- Hinged front of an electrical box. It also drives the isolator: shutting it pushes four blades into their contacts.
- Datum (mm): the box's mounting face is z 0; x along the box, y up.
- Base: meets the cover at z 74, x −168.5 to 162, y ±80, inside a rim that reaches y ±82 and z 75, on a foam seal 3 mm wide and 6 mm thick, 3.6 mm when shut, that must stay squeezed 20 % all the way round, over at least part of its width.
- Hinge: 3 mm pins at x 168, z 94, in lugs at y ±42.7, ±62.4 and ±68; opens 185°.
- Two captive M4 screws at x −157, y ±70, sealed under their heads.
- Blade carrier: screws at (120, −56) and (120, 38.6), seat z 92, top z 100.5.
- Two lock sliders at (75, ±68), pressed down to z 67 with 14 N each.
- Flap 166.6 × 101 in the front, face z 106; its catch hooks 0.8 mm behind the window's lower edge at y −51 and can be sealed with a wire; the tray behind it is welded on.
- Contact drag: 96 N between x 105 and 134.
- IP55, flame-retardant, 20,000 a year.

The load sits near the hinge and the screws are 325 mm from the hinge pins, so stiffness between them decides whether the seal holds. The shell is 2.5 mm thick, in flame-retardant PC-ABS. To stiffen it, two ribs, 1.8 mm thick and 29 mm high, run from the screws to the hinge end at y ±68, in line with the lock sliders. The remaining bow is estimated at just under 1 mm and must be tested.

Cross-ribbed posts reach down to z 67 and press the sliders. The hinge edge would scrape the foam as it swings in, so it has a bevel and rides onto the seal.

The part is injection moulded with 2.5° of lean on its walls. The window is 167.6 × 102 mm, 0.5 mm clear of the flap all round. The tray is a separate welded piece, so its ledges do not become undercuts here. Each screw sits in a tower with a recess for an O-ring. A lip at the free end gives the fingers a hold.

The part in FreeCAD (millimetres):

```python
"""Cover."""

import math

import FreeCAD as App
import Part
from FreeCAD import Vector

FRONT = 106
SEAM = 74
LEFT, RIGHT, HALF = -168.5, 162, 80  # the cover's outline at the seam
SHELL = 2.5
LEAN = 2.5
RIM_TOP = SEAM + 1
ROOF = FRONT - SHELL
EDGE_R, CORNER_X, CORNER_Y, CORNER_STEP = 9, -151.5, 61.5, 0.8
LIP_X, HOLLOW_X = -174, -160.5
SCREWS = [(-157, 70), (-157, -70)]
SCREW_SEAT = 101.5
RING_SEAT = 0.8
TOWER_ROOF = 99
CHEEK_X, CHEEK_Z, CHEEK_R, CHEEK_RIBS = 117.5, 52, 44, 15
CHEEK_IN, CHEEK_EDGE, CROWN = 82.4, 84.2, 87
DOT_CENTRE, DOT_MIRROR, DOT_STEP = -279.5, -7, 4
DOT_ROWS = [(123, 15), (117, 12), (111, 7)]  # radius, count
HINGE_X = 168
HINGE_Z = 94
KNUCKLE = (44.2, 60.9)
KNUCKLE_R = 4.2
PIN_PLAY = 3.25
LONG_RIB, RAMP, RAMP_RISE = 1.8, 2, 1.6  # the cover's ribs from screws to hinge, and the bevel of its edge there
WINDOW_X = 83.8
WINDOW_Y = 51
TRAY = (-86.5, 86.5, -56, 53)
TRAY_WALL = 2.2
SEAL_NOTCH = 4.5
CLAMP_X = 75
LOCK_Y = 68
LOCK_TOP = 67
LOCKS, PUSH_X = [(CLAMP_X, LOCK_Y), (CLAMP_X, -LOCK_Y)], CLAMP_X + 4
PITCH = 20
POLES = [-40 + PITCH * k for k in range(4)]
SUPPLY_X, LOAD_X = 134, 105
NOSE = (123.7, 144.3, -48.5, 48.5)
CELL_Y = 8.7
LOW, HIGH = NOSE[2], POLES[-1] + CELL_Y + 2.4
CARRIER_TOP = 100.5
CARRIER_SEAT = 92
CARRIER_SCREWS = [(120, LOW - 7.5), (120, HIGH + 7.5)]
PILOT = 2.9
BOSS = 7.5


def pad(x0, x1, y0, y1, z0, z1, draft=0.0, r=0.0):
    """A rectangle at z0, drawn to z1 and narrowing by its draft."""
    a, b, h = abs(x1 - x0) / 2, abs(y1 - y0) / 2, abs(z1 - z0)
    t = h * math.tan(math.radians(draft))
    # a wedge rises along y, so it is turned up or down
    body = Part.makeWedge(-a, 0, -b, t - b, t - a, a, h, b, b - t, a - t)
    turn = App.Rotation(Vector(1, 0, 0), 90 if z1 > z0 else -90)
    body.Placement = App.Placement(Vector((x0 + x1) / 2, (y0 + y1) / 2, z0), turn)
    if r:
        body = body.makeFillet(r, [e for e in body.Edges if e.BoundBox.ZLength > h / 2])
    return body


def pegs(points, d, z0, z1, draft=0.0):
    """Round bosses or holes, d across at z0."""
    h = abs(z1 - z0)
    end = d / 2 - h * math.tan(math.radians(draft))
    (low, r_low), (_, r_high) = sorted([(z0, d / 2), (z1, end)])
    bodies = []
    for x, y in points:
        foot = Vector(x, y, low)
        body = Part.makeCone(r_low, r_high, h, foot) if draft else Part.makeCylinder(d / 2, h, foot)
        # the seam line faces the nearer long side
        bodies.append(body.rotated(foot, Vector(0, 0, 1), math.copysign(90, y)))
    return bodies


def prism(points, y, depth):
    """An outline of (x, z) points at y, drawn along y."""
    corners = [Vector(x, y, z) for x, z in points]
    return Part.Face(Part.makePolygon(corners + corners[:1])).extrude(Vector(0, depth, 0))


def grown(box, by):
    return box[0] - by, box[1] + by, box[2] - by, box[3] + by


def seam(by):
    return grown((LEFT, RIGHT, -HALF, HALF), by)


def ring(box, width, r, z0, z1):
    """A frame inside the box, with outside corners of radius r."""
    return pad(*box, z0, z1, r=r).cut(pad(*grown(box, -width), z0, z1, r=max(r - width, 0)))


def dots(points, z):
    r = 2.4
    return [Part.makeSphere(r, Vector(x, y, z - 0.5 - r / 2), Vector(0, 0, 1), 30, 90, 360) for x, y in points]


def lid(inset):
    """The cover's plain form, that far under its outside."""
    top = FRONT - inset
    body = pad(*seam(-inset), SEAM, top, LEAN)
    long_edges = [e for e in body.Edges if e.CenterOfMass.z > top - 0.01 and e.BoundBox.XLength > 200]
    body = body.makeFillet(EDGE_R - inset, long_edges)
    if inset < 2:
        across = sorted(body.Faces, key=lambda f: f.CenterOfMass.x)
        ends = [across[0], across[-1]]
        body = body.makeFillet(2.5 - inset, [e for f in ends for e in f.Edges if e.CenterOfMass.z > SEAM + 1])
    return body


def under_cheek():
    return pad(0, 200, 60, CHEEK_IN + 0.7, 0, RIM_TOP + 0.5, 0.5)


def cheek():
    """The domed disc that reaches back over the base."""
    front, foot = CHEEK_Z + CHEEK_R, HALF - 1.7
    rise = CROWN - CHEEK_EDGE
    dome_r = (CHEEK_R ** 2 + rise ** 2) / (2 * rise)
    half = math.asin(CHEEK_R / dome_r) / 2
    crown = Vector(CHEEK_X, CROWN, CHEEK_Z)
    edge = Vector(CHEEK_X + CHEEK_R, CHEEK_EDGE, CHEEK_Z)
    middle = crown + Vector(dome_r * math.sin(half), dome_r * (math.cos(half) - 1), 0)
    sides = Part.makePolygon([crown, Vector(CHEEK_X, foot, CHEEK_Z), Vector(CHEEK_X + CHEEK_R, foot, CHEEK_Z), edge])
    profile = Part.Face(Part.Wire(sides.Edges + [Part.Arc(edge, middle, crown).toShape()]))
    disc = profile.revolve(Vector(CHEEK_X, 0, CHEEK_Z), Vector(0, 1, 0), 360)
    disc = disc.fuse(pad(CHEEK_X, RIGHT - 0.7, foot - 0.7, CHEEK_EDGE - 0.1, CHEEK_Z, front + 0.2, 1))
    disc = disc.cut(under_cheek())
    # coring between disc and skirt
    coring = Part.makeCylinder(CHEEK_R - 2, CROWN, crown, Vector(0, -1, 0))
    coring = coring.fuse(prism([(CHEEK_X, SEAM), (RIGHT - 4, SEAM), (RIGHT - 5, front - 2.2), (CHEEK_X, front - 2.2)], 0, CROWN))
    coring = coring.common(pad(0, 200, HALF, CHEEK_IN + 0.04, RIM_TOP + 0.5, front, 0.5))
    for k in range(-1, 3):  # ribs
        rib = CHEEK_X + CHEEK_RIBS * (k - 0.3)
        coring = coring.cut(pad(rib - 1.1, rib + 1.1, foot, CROWN, front, SEAM, 0.6))
    return disc.cut(coring)


def grip():
    """Three arcs of dots at each end of the front."""
    angles = [(r, math.radians(DOT_STEP * (k - (n - 1) / 2))) for r, n in DOT_ROWS for k in range(n)]
    left = [(DOT_CENTRE + r * math.cos(a), r * math.sin(a)) for r, a in angles]
    return left + [(2 * DOT_MIRROR - x, y) for x, y in left]


cover, stepped = lid(0), lid(CORNER_STEP)

# screw corners
for side in (1, -1):
    corner = pad(LIP_X - 5, CORNER_X, side * CORNER_Y, side * (HALF + 5), FRONT + 1, SEAM, 1)
    cover = cover.cut(corner.cut(stepped))

# the room inside, less the finger hollow's wall, the screw towers, webs for the posts and the long ribs
room = lid(SHELL)
room = room.cut(pad(LIP_X, HOLLOW_X + 2.9, -CORNER_Y - 2, CORNER_Y + 2, ROOF, SEAM, 0.8))
room = room.cut(pegs(SCREWS, 13.5, FRONT, TOWER_ROOF, 1))
room = room.cut(pegs(SCREWS, 10, FRONT, SEAM, 0.5))
for side in (1, -1):
    room = room.cut(pad(PUSH_X - 1.2, PUSH_X + 1.2, side * HALF, side * LOCK_Y, ROOF + 1, SEAM + 2, 0.5))
    room = room.cut(pad(SCREWS[0][0], RIGHT, side * LOCK_Y - LONG_RIB / 2, side * LOCK_Y + LONG_RIB / 2, ROOF + 1, SEAM + 0.5, 0.5))
cover = cover.cut(room)

for _, y in LOCKS:  # ribbed posts that push the interlock sliders
    cover = cover.fuse(pad(PUSH_X - 7, PUSH_X + 7, y - 1.2, y + 1.2, ROOF + 1, LOCK_TOP, 0.5))
    cover = cover.fuse(pad(PUSH_X - 1.2, PUSH_X + 1.2, y - 5.5, y + 5.5, ROOF + 1, LOCK_TOP, 0.5))

# finger lip
lip = pad(LIP_X, HOLLOW_X + 3, -CORNER_Y + 0.3, CORNER_Y - 0.3, ROOF, FRONT, r=4)
lip = lip.makeFillet(1, [e for e in lip.Edges if e.BoundBox.ZMin > FRONT - 0.01])
cover = cover.fuse(lip)
# the hollow behind it, drawn upright and laid along x
hollow = pad(-ROOF, -SEAM - SHELL, -60.6, 60.6, LEFT - 1, HOLLOW_X, 1)
cover = cover.cut(hollow.rotated(Vector(0, 0, 0), Vector(0, 1, 0), 90))

cover = cover.cut(pegs(SCREWS, 8.6, FRONT, SCREW_SEAT, 1))
cover = cover.cut(pegs(SCREWS, 6.4, SCREW_SEAT, SCREW_SEAT - RING_SEAT))  # for the O-ring under the head
cover = cover.cut(pegs(SCREWS, 4.3, SCREW_SEAT, TOWER_ROOF))
cover = cover.cut(pegs(SCREWS, 6.6, SEAM, TOWER_ROOF, 0.5))

disc = cheek()
cover = cover.fuse(disc).fuse(disc.mirror(Vector(0, 0, 0), Vector(0, 1, 0)))

# hinge knuckles
width = KNUCKLE[1] - KNUCKLE[0]
for y in (KNUCKLE[0], -KNUCKLE[1]):
    pin = Vector(HINGE_X, y, HINGE_Z)
    cover = cover.fuse(prism([(RIGHT - 2, SEAM), (RIGHT, SEAM), (RIGHT + 0.3, HINGE_Z - 2), (HINGE_X - 2, HINGE_Z - 2), (HINGE_X - 2, HINGE_Z + 2), (RIGHT - 2, HINGE_Z + 2)], y, width))
    cover = cover.fuse(Part.makeCylinder(KNUCKLE_R, width, pin, Vector(0, 1, 0)))
    cover = cover.cut(Part.makeCylinder(PIN_PLAY / 2, width, pin, Vector(0, 1, 0)))
cover = cover.cut(prism([(RIGHT - RAMP, SEAM), (RIGHT + RAMP, SEAM), (RIGHT + RAMP, SEAM + 2 * RAMP_RISE)], 4 - HALF, 2 * HALF - 8))  # this edge rides onto the seal

# window, the eye for a sealing wire under the catch, the label field, the grips
cover = cover.cut(pad(-WINDOW_X, WINDOW_X, -WINDOW_Y, WINDOW_Y, FRONT, ROOF, r=1))
cover = cover.cut(pad(-SEAL_NOTCH, SEAL_NOTCH, -WINDOW_Y - 4.8, -WINDOW_Y - 1.3, FRONT, ROOF))
cover = cover.cut(pad(-23, 23, -69, -57, FRONT, FRONT - 0.3, r=1))
cover = cover.fuse(dots(grip(), FRONT))

# frame that seats the welded tray, bosses and ribs for the blade carrier
cover = cover.fuse(ring(grown(TRAY, TRAY_WALL + 1.4), 1.3, 4.6, ROOF, ROOF - 1.5))
cover = cover.fuse(pegs(CARRIER_SCREWS, BOSS, ROOF, CARRIER_SEAT, 1))
cover = cover.cut(pegs(CARRIER_SCREWS, PILOT, CARRIER_SEAT, ROOF - 0.5))
for x in (LOAD_X, SUPPLY_X):
    cover = cover.fuse(pad(x - 0.75, x + 0.75, LOW, HIGH, ROOF, CARRIER_TOP + 0.05, 1))

result = cover.removeSplitter()
Part.show(result)
```
